This housing joins a robot's base motor, its reducer and the pedestal. Datum: the reducer's seat, on the vertical axis. From above comes the reducer: flange Ø150, spigot Ø108 × 16 deep, sixteen M6 screws on Ø136 that go on into the pedestal. The pedestal's top lies 5 mm below the datum, with a Ø122 bore and a Ø8 dowel standing up 12 mm, 85 mm in front of the axis. The motor's face lies 44 mm below: pilot Ø70, four M6 on Ø90. A 30 × 47 × 7 shaft seal keeps the reducer's grease in, and old grease needs a way out. A turning disc passes 32 mm above the datum. It carries a steel dog that must be stopped at the front, with rubber-faced contact 91 mm from the axis: 7 kN at a stall, up to 19 kN in a crash. 300 a year.

The shape is a cup with a narrower hub below and a lug on one side. Sand casting in A356 gives the lug for nothing; turned from bar, the ring would have to start from a blank nearly 200 mm across. The seats for reducer, seal and motor are turned on one axis.

The hub is Ø121.9, which drops into the pedestal's bore. Only a 5 mm floor lies between reducer and pedestal, so the sixteen long screws clamp all three. The ring round the reducer is Ø167 outside and 153 inside, and ends 2 mm under the disc.

The lug is 24 mm wide, 35 high and reaches 97 mm out. At 19 kN, with 8.4 mm from contact to root, it bends at 19,000 × 8.4 / 3360 = about 48 MPa, well within aged A356. The dowel enters right under it and passes the blow to the pedestal. A plugged M6 outlet beside the motor lets old grease out.

The part in CadQuery (millimetres):

```python
"""J1 housing."""

import math
import cadquery as cq

SLIP = 0.1  # play on the diameter in a milled bore, or where another piece does the centring
LEAD = 0.6  # lead-in chamfer
PITCH = {3: 0.5, 4: 0.7, 5: 0.8, 6: 1.0, 8: 1.25, 10: 1.5, 32: 1.5}
CLEAR = {3: 3.4, 4: 4.5, 5: 5.5, 6: 6.6, 8: 9, 10: 11, 16: 18}
MARK, MARK_DEPTH = 3, 1.5  # zero marks: a pair across each joint finds the motor's turn, and its encoder the angle within that turn


def broken(points):
    """A profile of (r, z) points; a third number chamfers that corner."""
    out = []
    for before, p, after in zip(points[-1:] + points[:-1], points, points[1:] + points[:1]):
        if len(p) == 2:
            out.append(p)
            continue
        for q in (before, after):
            f = p[2] / math.dist(p[:2], q[:2])
            out.append((p[0] + (q[0] - p[0]) * f, p[1] + (q[1] - p[1]) * f))
    return out


SERVO_PILOT, SERVO_CIRCLE = 70, 90
MOTOR_PILOT = 3
CYCLO_SPIGOT = 108
CYCLO_BELOW = 16
CYCLO_CIRCLE, CYCLO_SCREWS = 136, 16
CYCLO_SLEEVE = 30
CYCLO_SEAL = (CYCLO_SLEEVE, 47, 7)

J1_HUB = 122
RING_DOWEL, RING_DOWEL_LENGTH, RING_DOWEL_DEPTH, RING_DOWEL_Y = 8, 20, 8, -85  # clocks the J1 housing under its stop lug, and takes that lug's blow
RING_D, RING_BORE, RING_TOP, RING_FLOOR = 167, 153, 30, 5
RING_LUG, LUG_ROOT = (24, 97), 3  # the stop lug: its width and how far it reaches; its root fillets
J1_STAND_OFF = 44
J1_SEAL_Z = MOTOR_PILOT + 1 + CYCLO_SEAL[2] + 1 - J1_STAND_OFF
RING_PROFILE = [
    (RING_D / 2, -RING_FLOOR),
    (J1_HUB / 2 - SLIP / 2, -RING_FLOOR),
    (J1_HUB / 2 - SLIP / 2, -J1_STAND_OFF, 1),
    (SERVO_PILOT / 2, -J1_STAND_OFF, LEAD),
    (SERVO_PILOT / 2, MOTOR_PILOT + 1 - J1_STAND_OFF),
    (CYCLO_SEAL[1] / 2, MOTOR_PILOT + 1 - J1_STAND_OFF, LEAD),
    (CYCLO_SEAL[1] / 2, J1_SEAL_Z),
    (19, J1_SEAL_Z),
    (19, -CYCLO_BELOW - 6),
    (CYCLO_SPIGOT / 2, -CYCLO_BELOW - 6),
    (CYCLO_SPIGOT / 2, 0, LEAD),
    (RING_BORE / 2, 0),
    (RING_BORE / 2, RING_TOP, LEAD),
    (RING_D / 2, RING_TOP),
]
OUTLET_R = 47  # old grease leaves beside the motor while new is pumped in

floor = cq.Workplane("XY", origin=(0, 0, -RING_FLOOR))
motor_face = cq.Workplane("XY", origin=(0, 0, -J1_STAND_OFF))
height = RING_FLOOR + RING_TOP

# the ring's wall with its stop lug
lug = (
    floor.center(0, -RING_LUG[1] / 2)
    .rect(RING_LUG[0], RING_LUG[1])
    .extrude(height)
    .edges("|Z").edges("<Y")
    .fillet(2)
)
root_y = -math.sqrt((RING_D / 2) ** 2 - (RING_LUG[0] / 2) ** 2)
wall = (
    floor.circle(RING_D / 2)
    .extrude(height)
    .union(lug)
    .edges("|Z")
    .edges(cq.selectors.BoxSelector(
        (-RING_LUG[0] / 2 - 1, root_y - 1, -RING_FLOOR),
        (RING_LUG[0] / 2 + 1, root_y + 1, RING_TOP),
    ))
    .fillet(LUG_ROOT)
    .cut(floor.circle(RING_D / 2 - 2).extrude(height))
)

housing = wall.union(
    cq.Workplane("XZ").polyline(broken(RING_PROFILE)).close().revolve(360, (0, 0), (0, 1))
)

# screws of the gearbox
housing = housing.cut(
    floor.polarArray(CYCLO_CIRCLE / 2, 180 / CYCLO_SCREWS, 360, CYCLO_SCREWS)
    .circle(CLEAR[6] / 2)
    .extrude(RING_FLOOR + 0.5)
)

# motor threads, and the tap drill beyond them
for d, depth in ((6, 13), (6 - PITCH[6], 13 + 2 * PITCH[6])):
    housing = housing.cut(
        motor_face.polarArray(SERVO_CIRCLE / 2, 45, 360, 4).circle(d / 2).extrude(depth)
    )

# grease outlet: a thread, and the way up to the gearbox
outlet = motor_face.center(0, -OUTLET_R)
housing = housing.cut(outlet.circle(6 / 2).extrude(10))
housing = housing.cut(outlet.circle(5 / 2).extrude(J1_STAND_OFF - CYCLO_BELOW - 6 + 0.5))

# dowel under the stop lug
housing = housing.cut(
    floor.center(0, RING_DOWEL_Y)
    .circle((RING_DOWEL + SLIP) / 2)
    .extrude(RING_DOWEL_LENGTH - RING_DOWEL_DEPTH + 1)
)

# zero mark on the lug
housing = housing.cut(
    cq.Workplane("XZ", origin=(0, -RING_LUG[1], RING_TOP - 5))
    .circle(MARK / 2)
    .extrude(-MARK_DEPTH)
)

result = housing
```
